Seal the joint at the bottom of a heated well, so that spilt water or ethanol can't run off the hot floor into the electrics.

The floor is a flat aluminium plate. The wall is a moulded frame whose end face is 2.6 mm wide round an opening of 153 x 96 mm, with 0.8 mm inside corners. Four round columns on the frame, 10 mm across, stand directly on the plate at x ±52, y ±60 from the well's middle, and hold the end face 1.6 mm above it. Outside the frame the plate is free to x ±82, to y ±54 and, at the columns, to y ±69.

Metal blocks are lowered into the opening and must not catch on the seal. The plate works at up to 150 °C and may reach 192 °C in a fault. 2,400 heaters a year use one each.

With the gap fixed at 1.6 mm by the columns, a 2 mm sheet is squeezed by 20%, whatever the fitter does with the screws. Silicone stands 150 °C all day and the short fault at 192 °C.

The inside edge is 154.6 x 97.6 mm, set back 0.8 mm from the well's wall on every side, to keep the squeezed rubber from bulging in where blocks pass. That still leaves 1.8 mm of the end face on the gasket. Rubber keeps its volume: 1.8 mm x 0.4 mm = 0.72 mm² is pressed out, and half of it, over the 1.6 mm gap, moves the inside edge in by 0.23 mm on average and about 0.34 mm at mid-height. So the bulge stays some 0.46 mm behind the wall, with room for heat and misplacement. A setback of 0.3 mm would be too little: with 2.3 mm of the end face on the gasket, the bulge would be about 0.43 mm and stand some 0.13 mm into the well, and more when hot, where a block can catch it. The ring is 4 mm wide; it runs on 2.2 mm past the wall's outside and tolerates a little misplacement.

A thin ring this long is floppy to place. Four eyes of 10.2 mm slip over the columns and hold it in position during assembly, with at least 3.4 mm of rubber round each. Everything is flat and of one thickness, so a simple steel-rule die cuts it.

The model, in FreeCAD:

```python
"""Well gasket. Its inside edge is set back from the well's wall; its eyes go over the frame's columns."""

import FreeCAD as App
import Part
from FreeCAD import Vector

WELL = (153, 96)
WELL_R = 0.8
GASKET_T = 2
GASKET_W = 4
COLUMNS = [(x, y) for x in (-52, 52) for y in (-60, 60)]


def rounded_plate(length, width, radius):
    plate = Part.makeBox(length, width, GASKET_T, Vector(-length / 2, -width / 2, 0))
    corners = [e for e in plate.Edges if e.BoundBox.ZLength > GASKET_T / 2]
    return plate.makeFillet(radius, corners)


def slot_plate(x, y, r):
    outline = Part.Wire([
        Part.Arc(Vector(x + r, y, 0), Vector(x, y + r, 0), Vector(x - r, y, 0)).toShape(),
        Part.LineSegment(Vector(x - r, y, 0), Vector(x - r, -y, 0)).toShape(),
        Part.Arc(Vector(x - r, -y, 0), Vector(x, -y - r, 0), Vector(x + r, -y, 0)).toShape(),
        Part.LineSegment(Vector(x + r, -y, 0), Vector(x + r, y, 0)).toShape(),
    ])
    return Part.Face(outline).extrude(Vector(0, 0, GASKET_T))


inside, radius = (WELL[0] + 1.6, WELL[1] + 1.6), WELL_R + 0.8  # room for the squeezed rubber's bulge
ring = rounded_plate(inside[0] + 2 * GASKET_W, inside[1] + 2 * GASKET_W, radius + GASKET_W)
ring = ring.multiFuse([slot_plate(x, y, 17 / 2) for x, y in COLUMNS[1::2]]).removeSplitter()
for x, y in COLUMNS:
    ring = ring.cut(Part.makeCylinder(5.1, GASKET_T, Vector(x, y, 0)))
ring = ring.cut(rounded_plate(*inside, radius))

result = ring.removeSplitter()
Part.show(result)
```
